Two identical jaws on a small air gripper hold a data cable while its cores are stripped. Heights are from the gripper body's top face, sideways distances from its middle.

- Each gripper finger is 4 thick and 6 wide, ends at height 15 and has a 3.4 hole at 10.5. Its inner face moves from 9.6 to 5.6 from the middle.
- The finger guide fills the space up to height 6.
- The cable lies at height 18, midway between the fingers and along the body's 16 mm depth. It has a soft jacket, normally 3.5 and at times 2.5 to 4.5 across, and must end up centred.
- A fixed comb stands 8.5 from the body's middle along the cable.
- Each finger pushes with 11 N. Stripping pulls the cable with up to 20 N.
- 400 jaws a year.

With only 11 N a finger, flat pads at a friction of 0.5 would hold 11 N. A 60 degree vee doubles that: four flanks hold 4 x 11 x 0.5 = 22 N, just above the 20 N asked, and they centre the cable.

Plain vees deep enough for 4.5 mm would collide before they gripped 2.5. I therefore cut each jaw into five teeth, 1.2 wide at 3.2 pitch and set off-centre, so that the facing jaw's teeth pass between them with 0.4 to spare. Open, the tips stand 4.8 apart; fully closed, the vees would hold 2.0. The thinnest cable sets this. With the vee's apex (JAW_APEX) 3.2 from the finger's inner face, the vees close only to 2.4: each flank sinks only 0.05 into a soft 2.5 jacket before the fingers reach their stops, which then take part of the 11 N, and the grip falls below 20 N. I therefore put the apex 3.6 from that face, which leaves each flank 0.25 to sink in. At 3.6 deep the vees still take 4.5, which needs 3.4.

The jaw is milled from C45 and nickel plated, since thin teeth in aluminium would dent. A single M3 thread holds it, and a step resting on the finger's top stops it from turning. It is 16 wide, which leaves 0.5 to the comb, and starts 0.5 above the finger guide.

The part in FreeCAD (millimetres):

```python
"""Jaw, drawn on the right finger: x = 0 is the finger's inner face, y = 0 the gripper body's middle and z = 0 its top face.
CABLE_H and GRIPPER_H are heights over the machine's deck; their difference is the cable's height over the gripper."""

import math
import FreeCAD as App
import Part
from FreeCAD import Vector

LEFT = Vector(-1, 0, 0)


def pair(half, middle=0):
    return (middle - half, middle + half)


CABLE_H = 29
GRIPPER_SIZE = (23, 16, 38)
GRIPPER_H = 11
GRIPPER_GUIDE_T = 6
FINGER_T = 4
FINGER_TOP = 15
JAW_SCREW_Z = 10.5
JAW_T, JAW_REACH, JAW_APEX, JAW_VEE, JAW_FOOT = 3.8, 7.2, 3.6, 60, GRIPPER_GUIDE_T + 0.5  # the vees pass through each other; they close to 2.0 and take up to 4.5 across
JAW_TEETH = 5
JAW_TOOTH_W = 1.2
JAW_TOOTH_PITCH = 3.2


def block(x, y, z):
    return Part.makeBox(x[1] - x[0], y[1] - y[0], z[1] - z[0], Vector(x[0], y[0], z[0]))


def prism(corners, span):
    """Extrudes an outline through corners (x, z) along y."""
    points = [Vector(x, span[0], z) for x, z in corners]
    face = Part.Face(Part.makePolygon(points + points[:1]))
    return face.extrude(Vector(0, span[1] - span[0], 0))


top, teeth_z, cable, half = 24, 13, CABLE_H - GRIPPER_H, GRIPPER_SIZE[1] / 2
mouth = (JAW_REACH - JAW_APEX) * math.tan(math.radians(JAW_VEE / 2))

jaw = prism([(-JAW_T, JAW_FOOT), (0, JAW_FOOT), (0, FINGER_TOP), (FINGER_T, FINGER_TOP), (FINGER_T, top), (-JAW_T, top)], pair(half))
teeth = []
for k in range(JAW_TEETH):  # those of the other jaw pass between them
    teeth.append(block((-JAW_REACH, -JAW_T), pair(JAW_TOOTH_W / 2, JAW_TOOTH_PITCH * (k + 0.25) - half), (teeth_z, top)))
jaw = jaw.multiFuse(teeth).removeSplitter()
jaw = jaw.cut(prism([(-JAW_REACH, cable - mouth), (-JAW_APEX, cable), (-JAW_REACH, cable + mouth)], pair(half)))
jaw = jaw.cut(Part.makeCylinder(3 / 2, JAW_T, Vector(0, 0, JAW_SCREW_Z), LEFT))

result = jaw
Part.show(result)
```
